- Top cover of a lift-out robot battery. It carries the handles, so the whole battery hangs from it.
- Datum: the battery's middle.
- Below: two metal ends, 50 mm wide with R4 corners, outer faces at y ±99.5, with M4 threads at (±21, ±94.5).
- On top: two handles with round legs of 6 mm, tapped M3 from below, at (±20, ±86).
- Through it, all at x −6.5: buttons of 5 mm diameter at y −47, −19.5 and −1, which must move freely; lamps of 4 mm at y 11.5, 19, 26.5 and 34.
- Load: 30 N upward on one handle alone.
- A neighbouring battery stands 1 mm away.
- Hands touch it every day. Insulation below it is a separate part.
- 20 a year.

The worst pull is 30 N on one handle, 8.5 mm from the nearest screws. In 1.5 mm sheet, with 43.2 mm of width left beside the handle's holes, that gives 30 × 8.5 / (43.2 × 1.5² / 6) = 16 MPa. This is far below the yield of 5052 aluminium, about 160 MPa, so a flat plate does and needs no folded edge.

The outline is 50 × 199 mm with 4 mm corners and ends flush with the metal ends, so it can't catch on the battery beside it. Everything else is holes, which the laser cuts in the same run: 4.5 mm for the M4 screws, 3.4 mm for the handles' M3 screws, and 1 mm over the diameter for buttons and lamps. That play keeps a button free when the board below sits slightly off.

Tumbling takes the sharp edges off for the hands.

The model, in FreeCAD:

```python
"""Pack lid."""

import FreeCAD as App
import Part
from FreeCAD import Vector

M3_CLEAR = 3.4
M4_CLEAR = 4.5
SHEET = 1.5
WHEEL_TURN = {(1, -1): -5.5, (-1, -1): 16, (1, 1): 5, (-1, 1): 0}
PACK_W = 50
PACK_L = 199
PACK_CORNER = 4
LID_SCREW = (21, 94.5)
HANDLE_SPAN = 40
HANDLE_Y = 86
PANEL_X = -6.5
BUTTON_Y = (-47, -19.5, -1)
BUTTON_D = 5
LAMP_Y = (11.5, 19, 26.5, 34)
LAMP_D = 4
CORNERS = list(WHEEL_TURN)


def four(x, y):
    return [(sx * x, sy * y) for sx, sy in CORNERS]


def holes(points, radius):
    return [Part.makeCylinder(radius, SHEET + 2, Vector(x, y, -1)) for x, y in points]


lid = Part.makeBox(PACK_W, PACK_L, SHEET, Vector(-PACK_W / 2, -PACK_L / 2, 0))
lid = lid.makeFillet(PACK_CORNER, [e for e in lid.Edges if e.BoundBox.ZLength > SHEET / 2])

cutters = holes(four(*LID_SCREW), M4_CLEAR / 2)
cutters += holes(four(HANDLE_SPAN / 2, HANDLE_Y), M3_CLEAR / 2)
cutters += holes([(PANEL_X, y) for y in BUTTON_Y], BUTTON_D / 2 + 0.5)
cutters += holes([(PANEL_X, y) for y in LAMP_Y], LAMP_D / 2 + 0.5)
lid = lid.cut(cutters)

result = lid
Part.show(result)
```
